Technicians draw a power supply out of its rack by this part, which stands in front of the cooling fan.

- Fixing: two of the fan's own screws, 45.25 mm apart on the diagonal of its 40 mm square face. They are 4 mm pan-heads, 16 mm long, with heads 6.1 mm across and 2.5 mm high, driven straight from the front.
- At least 12 mm of each screw must remain in the fan, behind a 0.8 mm panel.
- A guard disc, 20.5 mm across, stands 3 mm out at the fan's centre.
- Two fingers must fit behind the grip.
- Stay inside the fan's square and within 35 mm of the panel, and block little air.
- Pull: 200 N, straight out.
- Exhaust air up to 55 °C; flame class V-0; colour red throughout.
- 50,000 a year.

A loop across the diagonal is the longest that the two screws allow. I mould it in red PA6 with 30% glass, V-0 grade, for stiffness in warm air.

The feet are 3 mm thick, which leaves 16 - 3 - 0.8 = 12.2 mm of screw in the fan. A flute 7.2 mm wide runs down each leg, so that head and driver reach the foot. The feet end in rounded noses that follow the fan's corners.

The bar tapers from 11 x 6.4 mm at the feet to 8.6 x 4.6 mm at the grip. The grip's back is 25 mm from the panel, which leaves 22 mm over the guard for fingers. As a beam on free ends it sees 200 x 35.5 / 4 = 1,775 Nmm on about 20 mm³, or 90 MPa. Moist material breaks near 100 at room temperature but nearer 75 at 55 °C, so a pull at a single point could break a warm grip. Two fingers pull about 16 mm apart, which gives 100 x (17.75 - 8) = 975 Nmm, or 49 MPa. A pull test on moist handles at 55 °C, loaded over two fingers' width, must confirm it.

The mould parts on the loop's middle plane, with one slide for flutes and holes. Five pockets core the grip, to avoid sink marks.

The model, in FreeCAD:

```python
"""Handle."""

from math import pi, radians, sin, sqrt, tan
import FreeCAD as App
import Part
from FreeCAD import Vector

FAN_PITCH = 32
FAN_CLEAR = 4.3
HANDLE_OUT, HANDLE_R, FOOT_SPAN, KNEE_SPAN = 27.5, 13, 42.6, 35.5  # of the bar's middle line, whose legs lean in
ROOT, GRIP, BAR_DRAFT = (6.4, 11), (4.6, 8.6), 0.15  # the bar's thickness and width, at the feet and at the grip
FOOT_H, FOOT_R, FLUTE_D, FLUTE_L, FLUTE_DRAFT = 3, 3.9, 7.2, 30, 2.5
HANDLE_HOLE = FAN_PITCH / sqrt(2)
POCKET, POCKET_DEPTH, POCKET_PITCH = (5.6, 1.8), 7.6, 6.8  # the grip is cored from below


def outline(corners):
    """The edges of a closed outline from its corners, each with a radius if it is round."""
    bends = []
    for before, (u, v, *r), after in zip(corners[-1:] + corners[:-1], corners, corners[1:] + corners[:1]):
        corner = Vector(u, v, 0)
        radius = r[0] if r else 0
        a = (Vector(*before[:2]) - corner).normalize()
        b = (Vector(*after[:2]) - corner).normalize()
        half = a.getAngle(b) / 2
        start = corner + a * (radius / tan(half))
        middle = corner + (a + b).normalize() * (radius / sin(half) - radius)
        end = corner + b * (radius / tan(half))
        bends.append((start, middle, end, radius))

    edges = []
    for (start, middle, end, radius), following in zip(bends, bends[1:] + bends[:1]):
        if radius:
            edges.append(Part.Arc(start, middle, end).toShape())
        edges.append(Part.LineSegment(end, following[0]).toShape())
    return edges


def follow(path, at):
    """The point and the direction at a fraction of the path's length."""
    way = at * sum(edge.Length for edge in path)
    for edge in path:
        if way <= edge.Length + 1e-9:
            break
        way -= edge.Length
    first, last = edge.ParameterRange
    u = first + (last - first) * min(way / edge.Length, 1)
    return edge.valueAt(u), edge.tangentAt(u)


X = Vector(1, 0, 0)
Y = Vector(0, 1, 0)
Z = Vector(0, 0, 1)


def make_slot(length, width, depth, taper):
    """A slot along x that rises from z = 0 and narrows by its taper."""
    reach = (length - width) / 2
    start, end = width / 2, width / 2 - depth * tan(radians(taper))
    section = Part.makePolygon(
        [
            Vector(-reach, -start, 0),
            Vector(-reach, start, 0),
            Vector(-reach, end, depth),
            Vector(-reach, -end, depth),
            Vector(-reach, -start, 0),
        ]
    )
    middle = Part.Face(section).extrude(X * (2 * reach))
    half_cone = Part.makeCone(start, end, depth, Vector(0, reach, 0), Z, 180)
    ends = [half_cone.rotated(Vector(), Z, angle) for angle in (-90, 90)]
    return middle.multiFuse(ends).removeSplitter()


def make_flutes():
    """A flute down each leg for the screw's head and its driver."""
    flute = make_slot(2 * FLUTE_D, FLUTE_D, FLUTE_L, -FLUTE_DRAFT).rotated(Vector(), X, 90)
    x = HANDLE_HOLE + FLUTE_D / 2
    return [flute.translated(Vector(side * x, -FOOT_H, 0)) for side in (-1, 1)]


def bar_section(thick, wide, nose=0):
    """The handle's section, x pointing out of the loop: flat and bevelled outside, round inside. In a foot the bevels run on to a nose."""
    out, bevel = thick / 2 - BAR_DRAFT, 0.3 * thick
    side = [(out, wide / 2 - bevel, thick / 4), (out - bevel, wide / 2, thick / 4), (-out, wide / 2 - bevel / 3, 0.55 * thick)][bool(nose):]
    tip = (out - bevel + wide / 2, 0, nose) if nose else (thick / 2, 0)
    return Part.Wire(outline([tip, *side, (-thick / 2, 0), *[(u, -v, r) for u, v, r in side[::-1]]]))


def make_handle():
    """The handle. It lies in XY and stands on y = 0."""
    foot, knee = FOOT_SPAN / 2, KNEE_SPAN / 2
    path = outline(
        [
            (foot, -FOOT_H),
            (knee, -HANDLE_OUT, HANDLE_R),
            (-knee, -HANDLE_OUT, HANDLE_R),
            (-foot, -FOOT_H),
        ]
    )[:-1]  # open between the feet

    # the bar grows slimmer from the feet to the grip
    sections = []
    for at in (i / 16 for i in range(17)):
        point, tangent = follow(path, at)
        way = {0: -Y, 1: Y}.get(at, tangent)
        section = bar_section(*[root + (grip - root) * sin(pi * at) ** 1.5 for root, grip in zip(ROOT, GRIP)])
        section.Placement = App.Placement(point, App.Rotation(Z.cross(way), Z, way))
        sections.append(section)
    loop = Part.makeLoft(sections, True, False, False, 8)

    for at in (0.5 + i * POCKET_PITCH / sum(edge.Length for edge in path) for i in range(-2, 3)):
        point, way = follow(path, at)
        pocket = make_slot(*POCKET, POCKET_DEPTH, 1)
        pocket.Placement = App.Placement(point - Z * (ROOT[1] / 2), App.Rotation(way, Z.cross(way), Z))
        loop = loop.cut(pocket)
    for flute in make_flutes():
        loop = loop.cut(flute)

    # the feet carry the legs' outline on, and follow the fan's corners
    sole = bar_section(*ROOT, FOOT_R)
    sole.Placement = App.Placement(Vector(foot, 0, 0), App.Rotation(X, Z, -Y))
    hole = Part.makeCylinder(FAN_CLEAR / 2, FOOT_H, Vector(HANDLE_HOLE, 0, 0), -Y)
    right_foot = Part.Face(sole).extrude(Vector(0, -FOOT_H, 0)).cut(hole)
    return loop.fuse(right_foot).fuse(right_foot.mirror(Vector(), X))


result = make_handle()
Part.show(result)
```
